- One of four supports that hold a spindle unit above a base plate; 400 a year.
- Datum: top of the base plate, on the spindle axis. The posts stand at (±48, ±48).
- Base plate: 4 mm thick, 6.6 mm holes for M6 screws from below.
- Motor plate on top: 10 mm thick, 6.6 mm holes for M6 screws from above.
- The motor hangs 76 mm below that plate and needs at least 10 mm of air under it. It is 80 mm square with its corners cut by 6 mm.
- Carried mass: 3.5 kg in all. An unbalanced wafer pulls with 22 N, 261 mm above the base, turning at up to 100 Hz. That puts up to 42 N, push and pull, on one post.
- The tower must sway as little as possible. Dry, inside a cabinet.

Strength is no issue at 42 N; stiffness and equal length are. A plain turned bar gives both, with ends faced square. I choose 6061 because it is light and turns quickly, which counts at 400 a year.

The length is 88 mm: 76 for the motor and 12 of air below it. The diameter is 20 mm, which still leaves 5.6 mm to the motor's cut corner. With both ends held flat, one post resists sideways movement with 12 × 69,000 × 7,854 / 88³ = 9.5 kN/mm, so four give 38 kN/mm and the posts add little to the sway.

Each end has a blind M6 thread, 14 mm deep in a 17 mm drilled hole, which leaves solid metal between them. The end faces are wide rings that seat flat on the plates. Edges have 0.5 mm chamfers. Both ends are alike, so a post cannot be fitted upside down.

The model, in build123d:

```python
"""Post. The origin is the middle of its lower end, on top of the base plate; the spindle axis lies 48 mm away in x and in y."""

import math
from build123d import *

G18_D = 9.73
G18_PITCH = 0.907
PITCH = {3: 0.5, 4: 0.7, 5: 0.8, 6: 1, G18_D: G18_PITCH, 36: 1.5}
TAP_DRILL = {d: round(d - pitch, 1) for d, pitch in PITCH.items()}
LEAD_IN = 0.5
POST_D = 20
POST_H = 88
POST_THREAD = (6, 14)
FLIP = Rot(180, 0, 0)


def blind_thread(d, deep):
    """Radius of the tap drill, radius and depth of the thread, and depth drilled."""
    return TAP_DRILL[d] / 2, d / 2, deep, deep + math.ceil(3 * PITCH[d])


def half_section(*points):
    """The half section of a round piece, as (radius, height)."""
    return Face(Wire.make_polygon([(r, 0, z) for r, z in points]))


def land(r, low, high, below=0, above=0, slope=1):
    """One diameter of a turned outline, with a chamfer below and above: negative in a bore, and slope times as long as deep."""
    start = [(r - below, low), (r, low + abs(below) * slope)] if below else [(r, low)]
    finish = [(r, high - abs(above) * slope), (r - above, high)] if above else [(r, high)]
    return start + finish


def turned_section(outside, inside=None):
    return half_section(*outside, *reversed(inside or [(0, outside[0][1]), (0, outside[-1][1])]))


POST_OUTSIDE = land(POST_D / 2, 0, POST_H, LEAD_IN, LEAD_IN)

with BuildPart() as post:
    revolve(turned_section(POST_OUTSIDE), Axis.Z)
    with Locations(Pos(0, 0, POST_H), FLIP):
        CounterBoreHole(*blind_thread(*POST_THREAD))

result = post.part
```
